Please design the wheel that meshes with the motor pinion of a small gear motor. People work beside the machine, with a limit of 55 dB(A) at 1 m, and this mesh runs fastest.

**Motor pinion:** 12 teeth, normal module 0.5, 20° pressure angle, 20° right-hand helix, shift +0.4, 6 mm wide, 2,650 rpm both ways. Its axis is 15.96 mm away. The ratio is 4:1.

**Carrier:** the wheel presses onto a straight 16-tooth section of module 0.7, shift +0.4. Its tips are ground to 12.42 mm across and its roots are 10.0 mm. At one end the tips step up to 13.16 mm. That step is the datum, and the motor pinion spans 0 to 6 mm from it.

**Room:** from -0.5 to 6.5 mm along the axis, and 15.4 mm in radius.

**Load:** 0.51 Nm, which is 40 N at the teeth and 15 N along the axis, either way.

It runs in grease for life. Plan for 5,000 a year.

Noise decides the teeth here. A 4:1 ratio on 12 teeth gives 48, with a 20° left-hand helix to suit the pinion. At 6 mm wide the helix overlaps by 6 × sin 20° / (π × 0.5) = 1.3 pitches, so each tooth takes up its load gradually.

Helical teeth do not come out of a plain press tool, so I turn the blank from 42CrMo4, broach the hole and hob the teeth. The stress is low: 40 N / (6 × 0.5) = 13 MPa before the tooth-form factor.

The hole copies the carrier's 16 teeth. It is 12.4 mm across the spaces, 0.02 mm tight on the carrier's tips, so the tips alone centre the wheel. The flanks have 0.04 mm of room each, and the 10.2 mm inner diameter clears the roots, so neither disturbs that centring.

The wheel is a plain flat disc, 26.1 mm across the tips. It seats against the carrier's step.

CAD program (CadQuery, mm):

```python
"""First wheel."""

from math import acos, atan, cos, degrees, pi, radians, sin, tan
import cadquery as cq

STAGES = [(0.5, 12, 48, 20), (0.7, 16, 40, 0), (0.8, 14, 35, 0), (0.8, 15, 36, 0)]  # module, pinion, wheel, helix
WHEEL_W = (6, 4.5, 6, 10)
SHIFT, BACKLASH = 0.4, 0.04  # plus on pinions and minus on wheels; off each tooth
SPLINE_D = 12.4
SPLINE_BORE = 10.2


def polar(r, angle):
    return r * cos(radians(angle)), r * sin(radians(angle))


def tip_d(stage, pinion):
    m, z1, z2, helix = STAGES[stage]
    return m * ((z1 if pinion else z2) / cos(radians(helix)) + 2 + 2 * (SHIFT if pinion else -SHIFT))


def gear_outline(stage, pinion, backlash=BACKLASH):
    """The pinion or the wheel of a stage: 20 degree involute teeth with round roots."""
    m, z1, z2, helix = STAGES[stage]
    z, shift = (z1, SHIFT) if pinion else (z2, -SHIFT)
    lean, pressure = radians(helix), radians(20)
    across = atan(tan(pressure) / cos(lean))
    pitch, tip = m * z / 2 / cos(lean), tip_d(stage, pinion) / 2
    base, root = pitch * cos(across), tip - 2.25 * m
    half = (pi / 2 + 2 * shift * tan(pressure) - backlash / m) / z + tan(across) - across
    foot = max(base, root + 0.3 * m)
    radii = [foot + (tip - foot) * k for k in (0, 0.15, 0.4, 0.7, 1)]
    flank = [(r, degrees(half - tan(acos(base / r)) + acos(base / r))) for r in radii]
    outline = cq.Workplane("XY").moveTo(*polar(foot, -flank[0][1]))
    for at in (360 * k / z for k in range(z)):
        rise = [polar(r, at - a) for r, a in flank]
        fall = [polar(r, at + a) for r, a in reversed(flank)]
        outline = (
            outline.spline(rise[1:], includeCurrent=True)
            .threePointArc(polar(tip, at), fall[0])
            .spline(fall[1:], includeCurrent=True)
            .threePointArc(polar(root, at + 180 / z), polar(foot, at + 360 / z - flank[0][1]))
        )
    return outline.close()


def teeth(stage):
    """The toothed part of a helical wheel, from z = 0."""
    m, _, z, helix = STAGES[stage]
    width = WHEEL_W[stage]
    return gear_outline(stage, False).twistExtrude(width, -degrees(2 * width * sin(radians(helix)) / (m * z)))


def spline_hole(depth):
    tip = cq.Workplane("XY").circle(SPLINE_D / 2).extrude(depth)
    bore = cq.Workplane("XY").circle(SPLINE_BORE / 2).extrude(depth)
    return gear_outline(1, True, -BACKLASH).extrude(depth).intersect(tip).union(bore)


result = teeth(0).cut(spline_hole(WHEEL_W[0]))
```
